Rain must stay out where a robot's deck and its two end covers meet the top of the body. Datum: centre of the body's top; x along, y across.

The body offers a flat rim: side flanges from y ±206 to ±230, and cross strips from x ±205 to ±250. The outer 4 mm of each is the round of its bend, so the flat ends at y ±226 and x ±246. The middle is open. The deck ends at x ±227 and the covers begin 0.5 mm further on. Both are held 3.5 mm above the rim by round metal spacers:
- 9 mm across, at x ±217 and ±236, y 0 and ±194
- 10 mm across, at x ±75 and ±205, y ±220

Foam tapes on the body's sloping ends butt against this seal at x ±245. The spacers are laid in loose before the deck goes on. The sheets are thin and can't press hard. 200 a year.

Thin sheets can only squeeze something soft, so this is 5 mm self-adhesive foam, pressed to 3.5 mm when the sheets reach their spacers. That is 30 % of squeeze, set by metal and not by the fitter's hand.

It is one closed frame, 490 x 458 mm outside and 418 x 416 mm inside, cut by laser. Four strips would be cheaper in foam, but each corner joint could leak.

The side bars are 21 mm wide: 18 mm lie on the flat, and the outer 3 mm reach over the round of the bend, where they are squeezed less. The end bars are 36 mm, wide enough to lie under the deck's edge, the open seam and the cover's edge together, with both rows of screws inside the foam.

The holes are 8.6 and 9.6 mm, 0.4 mm smaller than their spacers. The foam grips the loose spacers until the screws are in, and closes round them against water.

The part in OpenSCAD (millimetres):

```openscad
// Deck gasket.

$fn = 96;

RIVET_HEAD = 9;
WASHER_D = 10;
SIDES = [-1, 1];
HALF_W = 230;
RIDGE_X = 250;  // where the flat top ends
FLANGE_W = 24;
BEAM_IN = 205;
BEAM_OUT = RIDGE_X;
FOAM_T = 5;
FOAM_GRIP = 0.4;  // a hole in the foam is so much smaller than its spacer, and holds it until the screw is in
TOP_SCREW_Y = [-194, 0, 194];
LIP_SCREW_X = 236;
DECK_SCREW_X = 217;
DECK_GASKET_X = BEAM_OUT - 5;
DECK_GASKET_Y = [HALF_W - FLANGE_W + 2, HALF_W - 1];  // inner, outer
RAIL = 20;
RAIL_Y = HALF_W - RAIL / 2;
RAIL_SCREW_X = [-205, -75, 75, 205];
DECK_SCREWS = [for (side = SIDES, y = TOP_SCREW_Y) [side * DECK_SCREW_X, y]];
LIP_SCREWS = [for (side = SIDES, y = TOP_SCREW_Y) [side * LIP_SCREW_X, y]];
RAIL_SCREWS = [for (side = SIDES, x = RAIL_SCREW_X) [x, side * RAIL_Y]];

module rounded_rectangle(width, height, r) {
    offset(r = r)
        square([width - 2 * r, height - 2 * r], center = true);
}

module holes(places, d) {
    for (p = places)
        translate(p)
            circle(d = d);
}

module gasket() {
    linear_extrude(height = FOAM_T)
        difference() {
            rounded_rectangle(2 * DECK_GASKET_X, 2 * DECK_GASKET_Y[1], 0.5);
            rounded_rectangle(2 * BEAM_IN + 8, 2 * DECK_GASKET_Y[0], 4);
            holes(concat(DECK_SCREWS, LIP_SCREWS), RIVET_HEAD - FOAM_GRIP);
            holes(RAIL_SCREWS, WASHER_D - FOAM_GRIP);
        }
}

gasket();
```
